- Closes the outer end of a pivot in a robot's crank, to keep grease in and dust out.
- Datum: the crank's outer face. The bore is Ø55 H7, in a boss of Ø86.
- Four M5 threads on Ø70.
- Inside, a Ø38 clamping plate lies from 18 to 12 mm below the face. The head of its M12 screw, Ø18, comes up level with the face.
- Plate and screw stand still while the crank and this part turn round them, so they must not touch.
- No load beyond knocks; nothing should stand out that catches a sleeve.
- 300 a year, painted hall equipment.

Only the screw head makes this more than a flat disc. It reaches the crank's face, so the cap is recessed: Ø47, to 1 mm above that face. That leaves 1 mm over the head, and 4.5 mm between the plate's rim and the spigot's end.

A spigot of Ø54.96 centres the cap in the bore and goes 12 mm in. With the recess inside it, its wall is 4 mm. The flange is Ø86, flush with the boss, and 6 mm thick. That is enough for four countersunk M5 screws: the heads sink 2.85 mm and leave 3.15 mm under them. Nothing stands out.

It is turned from C45 bar. Spigot and recess come in one chucking, then the outer face; the screw holes are countersunk on the mill.

The part in OpenSCAD (millimetres):

```openscad
// Crank cap.

$fn = 192;

LEAD_IN = 0.5;
SLIP = 0.04;
CLEAR = 5.5;
SUNK_HEAD = 11.2;  // ISO 10642 M5

PIVOT_BOSS = 86;
BEARING = [30, 55, 17];
CAP_THICK = 6;
CAP_PCD = 70;
CAP_SCREWS = 4;
CAP_BORE = 47;
CAP_FLOOR = 1;
SPIGOT = 12;

// A countersunk through hole, down from z = 0.
module sink(d, depth) {
    r = d / 2;
    head = SUNK_HEAD / 2;
    rotate_extrude()
        polygon([
            [0, LEAD_IN], [head, LEAD_IN], [head, 0],
            [r, r - head], [r, -depth - LEAD_IN], [0, -depth - LEAD_IN]
        ]);
}

// A cap that closes a pivot's bore; every outer corner has a lead-in.
module cap(spigot) {
    fit = (BEARING[1] - SLIP) / 2;
    flange = PIVOT_BOSS / 2;
    bore = CAP_BORE / 2;
    rotate_extrude()
        polygon([
            // outside
            [fit - LEAD_IN, -spigot],
            [fit, -spigot + LEAD_IN],
            [fit, 0],
            [flange - LEAD_IN, 0],
            [flange, LEAD_IN],
            [flange, CAP_THICK - LEAD_IN],
            [flange - LEAD_IN, CAP_THICK],
            // bore
            [0, CAP_THICK],
            [0, CAP_FLOOR],
            [bore, CAP_FLOOR],
            [bore, -spigot + LEAD_IN],
            [bore + LEAD_IN, -spigot]
        ]);
}

difference() {
    cap(SPIGOT);

    // screws
    for (k = [0 : CAP_SCREWS - 1])
        rotate([0, 0, 360 * k / CAP_SCREWS])
            translate([CAP_PCD / 2, 0, CAP_THICK])
                sink(CLEAR, CAP_THICK);
}
```
